An electrical cabinet on a crane has two doors that meet in the middle of a 1,200 mm front. Between them an upright must give both something to seal and lock against.

- Opening: 1,920 mm high, between two flat 2 mm sills. The upright's front must be flush with them.
- Foam gaskets: one on each side, pressing from 20.5 to 35 mm off the middle, over the full height.
- Lock tongues: each hooks behind the upright from its side, reaching in to 25 mm from the middle. The metal there must be 2 mm thick.
- Behind the front face, 30 mm is free.
- Dust must stay out while the crane shakes.
- 20 a year.

The gaskets and the tongues want flat strips on both sides; a flat strip 1,920 mm long is far too limp. The middle is free, so the stiffness goes there. A V fold, 32 mm wide and 16 mm deep, raises the second moment of area from 53 mm⁴ for a flat 80 mm strip to about 4,900.

The flats run from 16 to 40 mm off the middle. With the bend's radius gone, about 22 mm stays level, and the 14.5 mm gasket lies wholly on it. Each lock tongue hooks 15 mm behind the flat's edge and stops 9 mm short of the fold.

The sheet is 2 mm DC01, as the locks require. It is cut flat and folded on a press brake, with an inside radius of 2 mm throughout. The 1,920 mm length fills the gap between the sills, so their fronts and the flats form one sealing face.

The V's groove lies outside both gaskets. With open ends it lets dust into the cabinet behind the 2 mm sills, at top and bottom, through a triangle 28 mm wide and 13 mm deep. So a cap of the same 2 mm sheet fills the groove at each end, flush with the upright's end and front, and is welded tight to the fold. One seam across the whole 80 mm front then joins cap and flats to the sill. It is ground flush, as the gaskets cross it.

The model, in CadQuery:

```python
"""Mullion."""

import math

import cadquery as cq

CABINET_SIZE = (1200, 500, 2000)
SHEET_T = 2
LIP = 40

length = CABINET_SIZE[2] - 2 * LIP
radius = 2  # inside radius of each bend
shoulder = 16 + SHEET_T * math.tan(math.radians(22.5))
bottom = -16 - SHEET_T * math.sqrt(2)

result = (
    cq.Workplane("XY")
    .polyline([
        (LIP, 0), (16, 0), (0, -16), (-16, 0), (-LIP, 0),
        (-LIP, -SHEET_T), (-shoulder, -SHEET_T), (0, bottom), (shoulder, -SHEET_T), (LIP, -SHEET_T),
    ])
    .close()
    .extrude(length)
)

for x, y, r in [
    (16, 0, radius + SHEET_T),
    (shoulder, -SHEET_T, radius),
    (0, -16, radius),
    (0, bottom, radius + SHEET_T),
    (-16, 0, radius + SHEET_T),
    (-shoulder, -SHEET_T, radius),
]:
    result = result.edges(cq.selectors.NearestToPointSelector((x, y, length / 2))).fillet(r)

for z in (0, length - SHEET_T):  # welded caps keep dust out of the groove's ends; drawn into the fold's metal, to fill its round bends
    cap = (
        cq.Workplane("XY", origin=(0, 0, z))
        .polyline([(16 + SHEET_T, 0), (0, -16), (-16 - SHEET_T, 0)])
        .close()
        .extrude(SHEET_T)
    )
    result = result.union(cap)
```
